On top of a vacuum capacitor, a copper terminal plate must be clamped and an insulating motor standoff carried. One ring does both.

Datum: the terminal plate's top face. The plate is 2 mm thick and lies on the capacitor, which has four M5 threads on a 55 mm circle, 6.4 mm deep, in soft copper: 0.8 N m at most. Through the plate's bore rises a spigot of 44.48 mm, up to +3 mm, with screw heads up to +3.4 mm. It marks the true axis. A 21 mm boss continues upward.

The standoff's foot must stand at +10 mm. It is 44.5 mm square with a 33 mm bore, and is held by four M3 screws on a 51 mm circle, midway between the M5s. It must be centred.

A strap starts 35.5 mm from the axis. The motor weighs 0.3 kg and gives 0.4 N m. Keep the ring light. 1,000 a year.

The ring passes the axis on from the spigot to the standoff, so both fits are turned on one piece. Aluminium 6061-T6 keeps it light and takes M3 threads.

Below, a recess 44.5 across and 4 deep fits over the spigot and clears the screw heads by 0.6. Above, a 32.8 spigot 1.5 high centres the standoff's bore. A 29 bore passes the boss.

The ring is 66 across, 2.5 clear of the strap, and 10 thick to put the foot at its height. The M5 screws sit in counterbores 9 wide and 6 deep, which leaves 4 mm of metal under them. With an M5 × 12 and a 1.6 lock washer, 12 - 1.6 - 4 - 2 = 4.4 mm of thread enters the copper. The heads stand slightly proud, but are 1 mm outside the square foot.

The M3 threads go right through at 45° to the M5s, where the foot's corners are.

CAD program (build123d, mm):

```python
"""Adapter ring."""

from build123d import *

CLEAR = {3: 3.4, 4: 4.5, 5: 5.5}
EDGE = 0.3  # broken edges
TOP_CIRCLE = 55
FLANGE_D = 44.5
RING_D, RING_T, SINK_D = 66, 10, 9
RING_BORE, RING_RECESS, SINK_H = 29, 4, 6
RING_SPIGOT_D = 32.8
PEG_H = 1.5
BASE_CIRCLE = 51
UP = (Align.CENTER, Align.CENTER, Align.MIN)


def rounds(*steps, mode=Mode.ADD):
    """Cylinders on the axis of the piece in hand, each (diameter, from z, to z)."""
    for d, low, high in steps:
        with Locations((0, 0, low)):
            Cylinder(d / 2, high - low, align=UP, mode=mode)


def bores(*steps):
    rounds(*steps, mode=Mode.SUBTRACT)


def rims(piece, *circles):
    """The circular edges of a piece, each (diameter, z)."""
    return [e for e in piece.edges().filter_by(GeomType.CIRCLE) for d, z in circles
            if abs(e.radius - d / 2) + abs(e.arc_center.Z - z) < 0.001]


TOP_HOLES = PolarLocations(TOP_CIRCLE / 2, 4).locations
BASE_HOLES = PolarLocations(BASE_CIRCLE / 2, 4, 45).locations

with BuildPart() as ring:
    rounds((RING_D, 0, RING_T), (RING_SPIGOT_D, 0, RING_T + PEG_H))
    bores((FLANGE_D, 0, RING_RECESS), (RING_BORE, 0, RING_T + PEG_H))
    chamfer(rims(ring, (RING_D, 0), (RING_D, RING_T), (FLANGE_D, 0), (RING_SPIGOT_D, RING_T + PEG_H)), EDGE)
    with Locations((0, 0, RING_T)), Locations(TOP_HOLES):
        CounterBoreHole(CLEAR[5] / 2, SINK_D / 2, SINK_H)
    with Locations(BASE_HOLES):
        Hole(3 / 2)

result = ring.part
```
